- Holds the battery of a mobile robot down on its tray; a service technician must be able to free it from the side, as a deck stays on above.
- Datum: the tray's surface under the battery's centre, x across the robot.
- Battery: 180 mm (x) × 140 mm × 76 mm high, 3.4 kg, edges rounded 4 mm. The tray's lips hold it fore and aft.
- Under it lies a foam pad, 170 × 130 mm and 6 mm thick when free, to be squeezed to 4 mm.
- Threads in the plate below: four M4 at x = ±104 mm, y = ±18 mm.
- Screw heads hang over the battery from 87 mm above the datum.
- Load: sills and lifting shake the pack at up to 3 g, about 100 N in any direction.
- 100 a year, dry indoor space.

The deck stays on above, so an angled key has to reach every screw from the side. A hat section over the pack suits: two feet with two screws each, and a crown that presses the battery into its foam. I laser-cut it from 1.52 mm DC01, bend it four times and zinc plate it.

Inside it is 80 mm high, which is 76 mm of battery plus 4 mm of squeezed foam, so tightening the screws sets the squeeze. It is 181 mm wide inside, which leaves 0.5 mm each side and stops the pack sliding across. The top is at 81.5 mm, clear of the screw heads at 87 mm.

The strap is 60 mm wide. It carries the foam's push as well as the 100 N upward. A soft foam gives about 10 kPa at this squeeze, so 170 × 130 × 0.01 = 220 N, which makes 320 N in all, or 160 N a leg. The pack's top is flat and stiff, so the crown bows off its middle and is loaded only near the legs, 5.3 mm from the middle of their thickness: 160 × 5.3 = 850 Nmm over 23 mm³ gives 37 MPa. The feet bear more: 160 N at 12.7 mm from the screws is 2,030 Nmm, and over the 19.6 mm³ left beside the holes that gives 104 MPa, which this soft steel carries. A firm foam can push several times as hard and would bend the feet, so the pad must be a soft one, with 10 kPa at most when squeezed to 4 mm. The feet run out to x = ±112 mm, past the screws.

CAD program (FreeCAD, mm):

```python
"""Battery strap."""

import FreeCAD as App
import Part
from FreeCAD import Vector

SIDES = (1, -1)
CLEAR = {2: 2.4, 3: 3.4, 4: 4.5, 5: 5.5, 6: 6.6, 8: 9.0}
bend_r = 2


def both(points):
    """The points and their mirror images across the middle plane."""
    return [(s * x, y) for x, y in points for s in SIDES]


def grid(dx, dy, at=(0, 0)):
    return both([(dx / 2, -dy / 2), (dx / 2, dy / 2)]) if at == (0, 0) else [(at[0] + x, at[1] + y) for x, y in grid(dx, dy)]


battery, battery_y = (180, 140, 76), -156
tray_half = 112
pad_fitted = 4
strap_t, strap_w, strap_screws = 1.52, 60, grid(208, 36, (0, battery_y))
strap_h = pad_fitted + battery[2] + strap_t


def hat(width, high, span, t, depth):
    """A bent hat section along y, its feet on z = 0."""
    w, s = width / 2, span / 2
    half = [(w - t, high - t), (w - t, 0), (s, 0), (s, t), (w, t), (w, high)]
    outline = half + [(-x, z) for x, z in reversed(half)]
    points = [Vector(x, -depth / 2, z) for x, z in outline]
    section = Part.Face(Part.makePolygon(points + points[:1]))
    body = section.extrude(Vector(0, depth, 0))
    for radius, corners in ((bend_r, (half[0], half[4])), (bend_r + t, (half[1], half[5]))):
        edges = [e for e in body.Edges
                 if any(abs(abs(e.CenterOfMass.x) - x) + abs(e.CenterOfMass.z - z) < 1e-4 for x, z in corners)]
        body = body.makeFillet(radius, edges)
    return body


def dots(points, d, height):
    return [Part.makeCylinder(d / 2, height, Vector(x, y, 0)) for x, y in points]


strap_hat = (battery[0] + 2 * strap_t + 1, strap_h, 2 * tray_half, strap_t)

strap = hat(*strap_hat, strap_w)
strap = strap.cut(dots([(x, y - battery_y) for x, y in strap_screws], CLEAR[4], strap_t))

result = strap
Part.show(result)
```
